A palletizing robot's lift has a fixed mast with guide rails and, beside it, a ball screw. Design the plate that both stand on; rails and screw must come out parallel. 300 a year.

Origin on the column's axis, x toward the mast:
- Below: deck and bed plate, with M12 threads at x -120, 0, 120 and y ±200.
- Mast: an 80 x 160 end face centred at x 85, with M12 threads at x 67 and 103, y -36, 0, 36, and 8 mm dowel holes at (85, ±58). Deck and bed plate have 22 mm holes under those threads, together 16 mm deep.
- Screw drive: four 20 mm pillars at x -105 and -35, y ±58, held by M8 screws from above. Its 80 mm square servo hangs through the plate at x -70.
- Two rubber buffers with M6 studs at (0, ±14).

The arm tips the mast with up to 1,180 N m at this level, in any direction.

Parallel rails and screw come from one flat face under both, so this is a single plate, ground on both sides from 15 to 14.5 mm. Two separate feet would have to be shimmed to each other on every machine.

It is laser-cut from S235, 300 x 460 mm, with 15 mm corners. The six outer bolt holes and the 92 mm square opening for the servo are cut in the same pass. After grinding, a jig places the rest: clearance holes for the mast's screws, which come from below, reamed holes for its two dowels, and M8 and M6 threads right through for pillars and buffers.

The worst tipping is along x. The bolts at x -120 then pull 1,180 / 0.24 = 4.9 kN, 165 mm from the mast's face. That bends the 460 mm wide section with 811 N m: 50 MPa. The plate is powder-coated on its edges and on the open parts of its top. The underside, the seats of mast, pillars, buffers and bolt heads, and all holes are masked, and oiled afterwards: powder lies unevenly, which would tilt the screw against the rails, and it creeps under bolts.

The part in FreeCAD (millimetres):

```python
"""Mast foot. One ground face carries both the mast and the screw's pillars, so that rails and screw stand parallel."""

import FreeCAD as App
import Part
from FreeCAD import Vector

CLEARANCE = {2.5: 2.9, 3: 3.4, 4: 4.5, 5: 5.5, 6: 6.6, 8: 9, 12: 13.5}
BEARING_GRIP = 0.015  # on the diameter: the reamed holes are this much under 8 mm, and grip their dowels
FOOT_LEN, FOOT_W, FOOT_T = 300, 460, 14.5  # ground from 15
FOOT_BOLTS = [(x, y) for x in (-120, 0, 120) for y in (-200, 200)]
MAST_X = 45
MAST_D = 80
MAST_CENTRE = MAST_X + MAST_D / 2
MAST_BOLTS, MAST_DOWELS = [(x, y) for x in (-18, 18) for y in (-36, 0, 36)], ((0, -58), (0, 58))
BUFFER_Y = 14
SCREW_X = -70
SERVO_OPENING = 92
PILLARS = [(x, y) for x in (-35, 35) for y in (-58, 58)]


def rounded_block(x, length, width, radius):
    block = Part.makeBox(length, width, FOOT_T, Vector(x - length / 2, -width / 2, 0))
    return block.makeFillet(radius, [e for e in block.Edges if e.BoundBox.ZLength > FOOT_T / 2])


def drilled(spots, d):
    return [Part.makeCylinder(d / 2, FOOT_T + 2, Vector(x, y, -1)) for x, y in spots]


def under_mast(spots):
    return [(MAST_CENTRE + x, y) for x, y in spots]


def mast_foot_holes():
    return (drilled([(SCREW_X + x, y) for x, y in PILLARS], 8)
            + drilled([(0, side * BUFFER_Y) for side in (-1, 1)], 6)
            + drilled(under_mast(MAST_BOLTS), CLEARANCE[12])
            + drilled(under_mast(MAST_DOWELS), 8 - BEARING_GRIP))


foot = rounded_block(0, FOOT_LEN, FOOT_W, 15)
foot = foot.cut(rounded_block(SCREW_X, SERVO_OPENING, SERVO_OPENING, 8))
foot = foot.cut(drilled(FOOT_BOLTS, CLEARANCE[12]) + mast_foot_holes())

result = foot
Part.show(result)
```
